The cover of a bench pad needs a lower part that joins its side band to the underside of the board. Heights are from the pad's underside, insets from its outline of 1,214 x 305 mm with 30 mm corner radii.

- The board's sides are inset 4 mm. Its lower face is at 2 mm, with a 5 mm edge radius. Underneath, a step at 28 mm inset ends the room for cloth, which is 1 mm deep.
- The side band covers everything from 13 mm up and is sewn on at 17 mm.
- Staples 12.8 mm wide go in along the edge at 13 mm inset, and in the corners square to the edge, with their middles at 16 mm. The cloth must reach well past them.

It is pulled tight, gets sweat and cleaning fluid, and must lie flat at the corners, since a thin sheet is glued over it from 9 mm inset inwards. 4,000 a year.

Vinyl-coated cloth, 1 mm thick, wipes clean and fills the room under the board exactly. The skirt is cut as one straight strip, which wastes little cloth.

It starts at 21 mm height, behind the band and 8 mm above its lower edge, so the seam at 17 mm has cloth on both sides. It runs down the board, round the edge and inwards to 25 mm inset. That leaves 12 mm of cloth beyond the staples on the straight sides and 3 mm to the step. In the corners there is 15 mm beyond a staple's outer leg but under 3 mm beyond its inner one, so the outer leg does the holding.

The corners are the difficulty. Between the skirt's outer face and its inner edge the radius falls from 27 to 5 mm, so a quarter turn shrinks from 42 to 8 mm, and 34 mm of cloth has to go. Four V-notches in each corner take it out. Folded, they close to 0.8 mm gaps, and the three tongues between them lie flat, each with room for a staple lengthwise. But the notches also run round the edge, up to 7 mm height, where the glued sheet doesn't cover them. Ended under that sheet, they would leave 9 mm of cloth in each corner to pucker round the edge. So there are 16 open slits, 0.8 mm wide and some 9 mm long, which would let sweat and cleaning fluid through to bare wood. The board's designer is therefore asked to seal each corner of the board with two coats of black polyurethane varnish, from 12 mm height down and under to the step, and 10 mm past the curve at both ends. It must be dry before the cover goes on. Fluid could still get into the slits, but would then meet varnish there. A row of stitches runs round the visible part at 8 mm height.

The part in CadQuery (millimetres):

```python
"""Cover skirt. A straight strip behind the band's lower edge, folded under the board; its ends butt under a staple."""

import cadquery as cq

PAD_L, PAD_W, PAD_R = 1214, 305, 30
LOW_EDGE_R = 6
LOW_SEAM = 13
TOP_SEAM = 43
SKIRT_STITCH = 8
STITCH_W = 1
STITCH_DEEP = 0.25
VINYL = 1
ALLOWANCE = 8
HEM = 25
NOTCHES, FIRST_NOTCH, NOTCH_GAP = 4, 8.8, 0.8  # in each corner of the hem: how many, degrees to the first, and their width once folded
BOARD_T = 18
PANEL_IN = 3 * VINYL  # the band's turned edges stand so far proud of top and skirt
CORE_IN, BOARD_TOP = PANEL_IN + VINYL, VINYL + BOARD_T
CORNER_X, CORNER_Y = PAD_L / 2 - PAD_R, PAD_W / 2 - PAD_R
PAD_CORNERS = [((a * CORNER_X, b * CORNER_Y, 0), start) for a, b, start in ((-1, 1, 90), (1, 1, 0), (1, -1, 270), (-1, -1, 180))]  # centre, first angle
NOTCH_STEP = (90 - 2 * FIRST_NOTCH) / (NOTCHES - 1)
HEM_NOTCHES = [
    cq.Location(cq.Vector(*corner), cq.Vector(0, 0, 1), start + 90 - FIRST_NOTCH - k * NOTCH_STEP)
    for corner, start in PAD_CORNERS
    for k in range(NOTCHES)
]


def pad_block(inset, z0, z1, low_r=0):
    """The pad's outline, set in by inset, from z0 to z1."""
    block = (
        cq.Workplane("XY", origin=(0, 0, z0))
        .rect(PAD_L - 2 * inset, PAD_W - 2 * inset)
        .extrude(z1 - z0)
        .edges("|Z")
        .fillet(PAD_R - inset)
    )
    if low_r:
        block = block.faces("<Z").edges().fillet(low_r)
    return block


skirt = (
    pad_block(PANEL_IN, VINYL, LOW_SEAM + ALLOWANCE, low_r=LOW_EDGE_R)
    .cut(pad_block(CORE_IN, 2 * VINYL, TOP_SEAM, low_r=LOW_EDGE_R - VINYL))
    .cut(pad_block(HEM, 0, BOARD_TOP))
)

stitch = pad_block(0, SKIRT_STITCH, SKIRT_STITCH + STITCH_W).cut(
    pad_block(PANEL_IN + STITCH_DEEP, SKIRT_STITCH, SKIRT_STITCH + STITCH_W)
)
skirt = skirt.cut(stitch)

# they take the fullness out of the corners' pleats; the board must be varnished behind them
notch = cq.Workplane("XY").box(PAD_R, NOTCH_GAP, VINYL + LOW_EDGE_R, centered=(False, True, False)).val()
for place in HEM_NOTCHES:
    skirt = skirt.cut(cq.Workplane(obj=notch.moved(place)))

result = skirt
```
